- One of a pair of bars under a drone's belly that carry its cleaning lance, winch or load.
- Held at two feet, 492 mm apart, each with an M6 thread pointing down.
- Tools hang on posts with M6 studs 10 mm long. The usual carrier has them at ±150 mm from the middle; other tools sit elsewhere along the bar.
- Air outlets beside the bar end 12 mm from its centre line. They must stay open.
- The pair carries 30 kg, at 3 g in a hard landing, perhaps all at mid-length.
- Rain, detergent, -40 to 50 °C.
- 200 a year.

Take the worst place, a load hung at mid-length. Each bar gets 450 N at 3 g, so the moment is 450 x 492/4 = 55 N m. A flat bar 20 mm wide and 12 mm high has 336 mm³ left beside an M6 hole, which makes 165 MPa. That is safe in 6061-T6. At 8 mm high it would be 370 MPa, past yield.

The 20 mm width keeps the bar 2 mm clear of the outlets. The 12 mm height gives a post's 10 mm stud its full thread.

Stock flat bar is sawn to 520 mm, which leaves 14 mm beyond each end hole. Nine tapped holes at 50 mm pitch run from -200 to +200 mm, so the usual carrier fits and other tools can be moved along. They are drilled and tapped in one jig with the two 6.6 mm end holes, then the bar is anodised.

CAD program (build123d, mm):

```python
"""Payload rail. The posts that carry the cleaning lance, a winch or a cargo box screw into any of its M6 holes."""

from typing import NamedTuple
from build123d import *

LOW = (Align.CENTER, Align.CENTER, Align.MIN)
SIDES = (1, -1)
UP = (0, 0, 1)
PITCH = {3: 0.5, 4: 0.7, 5: 0.8, 6: 1.0, 10: 1.0, 12: 0.75, 18: 1.5}  # ISO metric; from M10 up they are fine threads
CLEAR = {3: 3.4, 4: 4.5, 5: 5.5, 6: 6.6}  # ISO 273, medium


class Bore(NamedTuple):
    """A hole from a point on a face. Its kind is drill, ream, tap or seat (flat-bottomed)."""

    at: tuple
    way: tuple
    d: float
    depth: float
    kind: str
    through: bool

    @property
    def core(self):
        return round(self.d - PITCH[self.d], 1)

    @property
    def drilled_depth(self):
        return self.depth + (2 * PITCH[self.d] if self.kind == "tap" and not self.through else 0)


def drilled(points, way, d, depth, through=True):
    return [Bore(tuple(p), tuple(way), d, depth, "drill", through) for p in points]


def tapped(points, way, d, depth, through=False):
    return [Bore(tuple(p), tuple(way), d, depth, "tap", through) for p in points]


def cut_bores(bores):
    """Cuts the holes from the open part. A blind thread has its tap drill's room under it."""
    cutters = []
    for bore in bores:
        way = Vector(bore.way)
        mouth = Plane(bore.at, z_dir=way)
        cutters.append(Solid.make_cylinder(bore.d / 2, bore.depth, mouth))
        if bore.drilled_depth > bore.depth:
            cutters.append(Solid.make_cylinder(bore.core / 2, bore.drilled_depth, mouth))
    add(cutters, mode=Mode.SUBTRACT)


BULKHEAD_Y = 246
RAIL_W, RAIL_H, RAIL_L, RAIL_PITCH = 20, 12, 520, 50
RAIL_BORES = drilled([(0, s * BULKHEAD_Y, 0) for s in SIDES], UP, CLEAR[6], RAIL_H) + tapped(
    [(0, k * RAIL_PITCH, 0) for k in range(-4, 5)], UP, 6, RAIL_H, through=True
)

with BuildPart() as rail:
    Box(RAIL_W, RAIL_L, RAIL_H, align=LOW)
    cut_bores(RAIL_BORES)

result = rail.part
```
